- Product: a turning disc of tools on a machining robot. This flat top carries the guard round it.
- Datum: the disc's axis; −x is the side where the spindle comes in.
- It hangs under a shelf with M6 threads at x = ±55, y = ±108.
- Four M8 screw heads, 13 mm across, stand below the shelf on a 140 mm circle.
- Tools hang on a 360 mm circle and are up to 104 mm across.
- Two curved bands, 120° each, will be welded under its front and rear edges.
- At a change the spindle's axis is at x = −180. Its clamp passes through this level, 75 mm in radius, with ears 170 mm wide across.
- The guard must come off without disturbing the drive.
- 20 a year.

The tools sweep a radius of 180 + 52 = 232 mm, so the edge is at 245 mm. The bands cover 120° at front and rear, and the lid is cut straight where they end, at x = ±212 mm.

The spindle needs a bay in the −x side. It is 200 mm wide, 15 mm clear of the ears on each side, and reaches in to x = −100. The clamp comes to −105, so 5 mm remain.

A 164 mm hole in the middle clears the drive's screw heads, which reach 153 mm across. Once the tool disc is off, the lid therefore comes away with its own four screws and leaves the drive alone.

It is 3 mm S235, laser-cut in one go and painted yellow with its bands.

The part in build123d (millimetres):

```python
"""Guard lid."""

import math
from build123d import *

Z = Vector(0, 0, 1)
BOTH = (-1, 1)


def grid(us, vs):
    return [(u, v) for u in us for v in vs]


def either(*values):
    return [s * v for v in values for s in BOTH]


CLEAR = {3: 3.4, 4: 4.5, 5: 5.5, 6: 6.6, 8: 9, 10: 11, 12: 13.5, 16: 17.5, 20: 22}
GUARD_R = 245
GUARD_T = 3
GUARD_ARC = 120
GUARD_NOTCH = 100
GUARD_SCREWS = grid((-55, 55), either(108))


def boss(d, points, way, length, mode=Mode.ADD):
    with Locations(*[Plane(p, z_dir=way) for p in points]):
        Cylinder(d / 2, length, align=(Align.CENTER, Align.CENTER, Align.MIN), mode=mode)


def holes(d, points, way, depth):
    boss(d, points, way, depth, Mode.SUBTRACT)


def on_z(z, points):
    return [(x, y, z) for x, y in points]


chord = GUARD_R * math.sin(math.radians(GUARD_ARC / 2))
with BuildPart() as piece:
    with BuildSketch():
        Circle(GUARD_R)
        Rectangle(2 * chord, 2 * GUARD_R, mode=Mode.INTERSECT)
        with Locations((-GUARD_NOTCH - GUARD_R / 2, 0)):  # the spindle comes in here
            RectangleRounded(GUARD_R, 2 * GUARD_NOTCH, 30, mode=Mode.SUBTRACT)
        Circle(82, mode=Mode.SUBTRACT)
    extrude(amount=-GUARD_T)
    holes(CLEAR[6], on_z(0, GUARD_SCREWS), -Z, GUARD_T)

result = piece.part
```
